Left half of the cover behind a camera bar's aluminium front panel. Datum: bar's middle, on its underside; y to the back (mm).
- Panel: 592 wide, back face at y = −49; 81 high beyond x = ±170, dipping to 59 within ±94. Its lip reaches in 5, lying 3.4 inside the outline, 4.4 at the ends.
- Panel's M3 threads face back at y = −40: (x, z) = (−286, 16), (−286, 56), (−60, 49).
- Beam inside: underside z = 5, M4 threads at (−55, ±26).
- A mounting foot comes up through the floor, x = −44 to 32, y = ±43.
- Right half: meets at x = 0, walls 3 thick.
- Depth up to y = 52.
- 23 W of heat in the whole bar; a filter mat 104 × 32 lies inside the back wall at x = −58, z = 27.
- 0 to 40 °C, dust. 100 a year, no mould.

Deep tubes, slots and a lapped seam in one thin box suit powder printing in PA12, with no mould to pay for. The wall is 3 mm. The roof follows the panel's outline and falls to 70 mm at the back.

Two countersunk screws fix the floor to the beam. From there to the end screws is 231 mm. PA12 grows about 80 × 10⁻⁶ per degree more than aluminium, so 20 °C shifts the end by 0.4 mm. The three front screws therefore pass through slots that allow 1.3 mm each way.

Those screws sit at the bottom of long tubes, open at the back for a hex key and tied to the walls by webs. Each clamps a 5 mm floor against the panel. Without a washer, the 5.5 mm head of an M3 screw would rest only on what the slot, 3.6 mm wide and 5.6 mm long, leaves under it: about 6.5 mm² in all. PA12 yields there at some 45 MPa, so at 290 N, which 0.17 N·m already gives. Each screw therefore has a washer 7 mm wide and 0.5 mm thick under its head: it bears on 21 mm² and stands 0.3 N·m (500 N, 24 MPa). In a tube of 8.2 mm, which is enough for the bare head, it could move only 0.6 mm each way. Heat needs 0.4 mm, and a print can be some 0.3% out, or 0.7 mm over the 231 mm. The tubes are therefore bored to 9.2 mm, which gives the washer 1.1 mm each way and leaves them a wall of 1.2 mm.

At the middle a gap of 0.3 mm is left on this side. A tongue along roof and back reaches 3.5 mm past the centre, under the other half, and keeps dust out of this seam. Nine slots, 3 × 26 mm, let air through the filter.

Round the mounting foot the shell alone is not tight: the floor stays 0.5 mm clear of the foot at its side and back, and in front 1 mm is open between the foot and the panel's lip. Dust would get in there past the filter. The foot stands 5 mm out below the floor and is mounted by its underside. Once the bar is assembled, and before it is mounted, adhesive tape therefore closes this gap from below, folded 4 mm onto the foot's sides and clear of its underside. It is 10 mm wide at side and back, and 13 mm in front, where it has 6 mm to bridge to the panel's 3 mm edge.

The model, in CadQuery:

```python
"""Bar shell left."""

import math
import cadquery as cq

mast_x = 19
bracket_plate = (92, 86, 12)
shoe_l = 76
bar_l, bar_d, bar_h, bar_r, bar_x = 592, 104, 81, 9, 25
dip_h, dip_flat, dip_top, bar_rear_h = 59, 94, 170, 70
bar_t, front_lip, front_lug = 3, 8, 12
front_screws = [(286, 16), (286, 56), (60, 49)]
shell_screws = [(55, -26), (55, 26)]
shell_gap, shell_lap, shell_float = 0.6, 3.5, 1  # the halves lap in the middle, and their ends slide on the front panel
vent_x, vent_z, vent_size = [12 + 9 * k + 20 * (k > 4) for k in range(9)], 14, (3, 26)
beam_z = 5
clearance = {2.5: 2.9, 3: 3.4, 4: 4.5, 5: 5.5, 6: 6.6}
ABOVE = (True, True, False)


def dip_shift(inset):
    return inset * math.tan(math.atan2(bar_h - dip_h, dip_top - dip_flat) / 2)


def bar_body(inset):
    """The shell's outside, or with an inset its room; the top falls toward the back, and dips in the middle."""
    sections = []
    for y, h in ((bar_t - bar_d / 2, bar_h), (front_lug - bar_d / 2, bar_h), (bar_d / 2 - inset, bar_rear_h)):
        wire = cq.Workplane("XZ", origin=(0, y, h / 2)).rect(bar_l - 2 * inset, h - 2 * inset).val()
        sections.append(wire.fillet2D(bar_r - inset, wire.Vertices()))
    body = cq.Workplane(obj=cq.Solid.makeLoft(sections, True).clean())
    if not inset:
        body = body.faces(">Y").edges().fillet(2)
    shift, rise = dip_shift(inset), bar_h - dip_h
    half = [(dip_flat + shift, dip_h - inset), (2 * dip_top - dip_flat + shift, bar_h + rise - inset)]
    dip = (
        cq.Workplane("XZ")
        .polyline(half + [(-x, z) for x, z in half[::-1]])
        .close()
        .extrude(bar_d, both=True)
    )
    return body.cut(dip)


# The shell is split in the middle to fit the printer's bed.
back = cq.Workplane("XZ", origin=(0, bar_d / 2, 0))
screws, feet = [(-x, z) for x, z in front_screws], [(-x, y) for x, y in shell_screws]

shell = (
    bar_body(0)
    .cut(bar_body(bar_t))
    .intersect(
        cq.Workplane("XY", origin=(-(bar_l + shell_gap) / 2, 0, 0)).box(bar_l, 2 * bar_d, bar_h, centered=ABOVE)
    )
    .cut(  # tape closes the gap round the foot from below
        cq.Workplane("XY", origin=(mast_x - bar_x, -10, 0)).box(
            shoe_l + 1, bracket_plate[1] + 21, bar_t, centered=ABOVE
        )
    )
)

tube_l = bar_d - front_lug - 1
inside = back.workplane(offset=1)
shell = shell.union(inside.pushPoints(screws).circle(11.6 / 2).extrude(tube_l))
for x, z in screws:  # webs tie the screw tubes to the wall
    if abs(x) > dip_top:
        web = inside.pushPoints([(x - 5.5, z)]).rect(6, 3).extrude(tube_l)
    else:
        web = inside.pushPoints([(x, z + 6)]).rect(3, 4).extrude(tube_l)
    shell = shell.union(web)

# a washer of 7 can slide by 1.1 each way
shell = shell.cut(back.pushPoints(screws).circle(9.2 / 2).extrude(bar_d - front_lug - 5))
shell = shell.cut(back.pushPoints(screws).slot2D(2 * shell_float + 3.6, 3.6).extrude(bar_d - front_lug))

# clearance holes with the seats of ISO 10642 heads
shell = shell.union(cq.Workplane("XY", origin=(0, 0, 1)).pushPoints(feet).circle(14 / 2).extrude(beam_z - 1))
shell = (
    shell.copyWorkplane(cq.Workplane("XY").workplane(invert=True))
    .pushPoints(feet)
    .cskHole(clearance[4], 2 * 1.12 * 4, 90, depth=beam_z)
)

shell = shell.cut(
    cq.Workplane("XY", origin=(0, bar_d / 2, vent_z))
    .pushPoints([(-x, 0) for x in vent_x])
    .box(vent_size[0], 2 * bar_t + 2, vent_size[1], centered=ABOVE)
)

# a tongue along roof and back laps under the other half
y, z = bar_d / 2 - bar_t, dip_h - bar_t
for play, length in ((-1, shell_lap - shell_gap / 2), (shell_gap, 2 * shell_lap)):
    shell = shell.union(
        cq.Workplane("YZ", origin=(-shell_lap, 0, 0))
        .polyline(
            [
                (y - play, bar_t + play),
                (y - play, z - play),
                (front_lip + 0.5 - bar_d / 2, z - play),
                (front_lip + 0.5 - bar_d / 2, z - 2),
                (y - 2, z - 2),
                (y - 2, bar_t + play),
            ]
        )
        .close()
        .extrude(length)
    )

result = shell
```
